A robot arm stands on a round aluminium foot, 93 mm across with an 8 mm wall, and its supply socket needs a flat seat there. Measured up from the foot's underside, the socket's axis is at 40 mm, with an 18 mm flange and a 16 mm long M10 stem that must screw right through the wall; straight below it, at 20 mm, the wall has a tapped M4 hole; at 52 mm the foot meets a column of the same diameter, where a 3 mm wide pin notch runs up to 57.5 mm and has to be covered against splashes, and a rubber band begins at 150 mm. Only the pull of a cable loads it, and five are needed a year.

The part turns a round surface into a flat one: hollow at 46.5 mm radius behind, flat in front. Milling that for five a year means odd clamping, so I have it sintered in PA12, then smoothed and painted.

The socket's stem sets the thickness. At 7 mm in the middle, 9 mm of the 16 mm stem is left, enough to pass the 8 mm wall. The panel is 52 mm wide and its upright edges are rounded at 8 mm, which leaves a 36 mm flat for the 18 mm flange.

It runs from 2 to 100 mm high, clear of the surface below the foot, and covers both the joint and the pin notch. The socket passes through a 10.5 mm hole and clamps the panel by its flange. One countersunk M4 screw, 20 mm below the socket, stops it from turning.

CAD program (FreeCAD, mm):

```python
"""Socket panel."""

import FreeCAD as App
import Part
from FreeCAD import Vector

CLEAR = {3: 3.4, 4: 4.5, 5: 5.5, 6: 6.6, 8: 9, 10: 11}
SUNK_HEAD = {3: (6.72, 1.86, 2), 4: (8.96, 2.48, 2.5), 5: (11.2, 3.1, 3), 6: (13.44, 3.72, 4), 8: (17.92, 4.96, 5)}  # ISO 10642
FOOT_SOCKET_Z = 40
FOOT_TAB_SCREW_Z = 20
SHELL_OVER = 4.5
LARGE_R = 42

# shell is the outer radius of foot and column; the panel's z = 0 is the foot's underside
shell = LARGE_R + SHELL_OVER
TAB_FACE = shell + 7
INWARD = Vector(1, 0, 0)

# Panel with rounded upright edges on its outer face
tab = Part.makeBox(TAB_FACE - 41, 52, 98, Vector(-TAB_FACE, -26, 2))
corners = [e for e in tab.Edges
           if abs(e.CenterOfMass.x + TAB_FACE) < 1e-6 and e.BoundBox.ZLength > 97]
tab = tab.makeFillet(8, corners)

# Hollow that fits round the shell
tab = tab.cut(Part.makeCylinder(shell, 100, Vector(0, 0, 1)))

# Socket hole
tab = tab.cut(Part.makeCylinder(10.5 / 2, 10, Vector(-TAB_FACE, 0, FOOT_SOCKET_Z), INWARD))

# Countersunk M4 screw hole
m = 4
across, high, _ = SUNK_HEAD[m]
tab = tab.cut(Part.makeCylinder(CLEAR[m] / 2, 10, Vector(-TAB_FACE, 0, FOOT_TAB_SCREW_Z), INWARD))
tab = tab.cut(Part.makeCone(across / 2 + 0.2, m / 2, high + 0.2,
                            Vector(-TAB_FACE - 0.2, 0, FOOT_TAB_SCREW_Z), INWARD))

result = tab.removeSplitter()
Part.show(result)
```
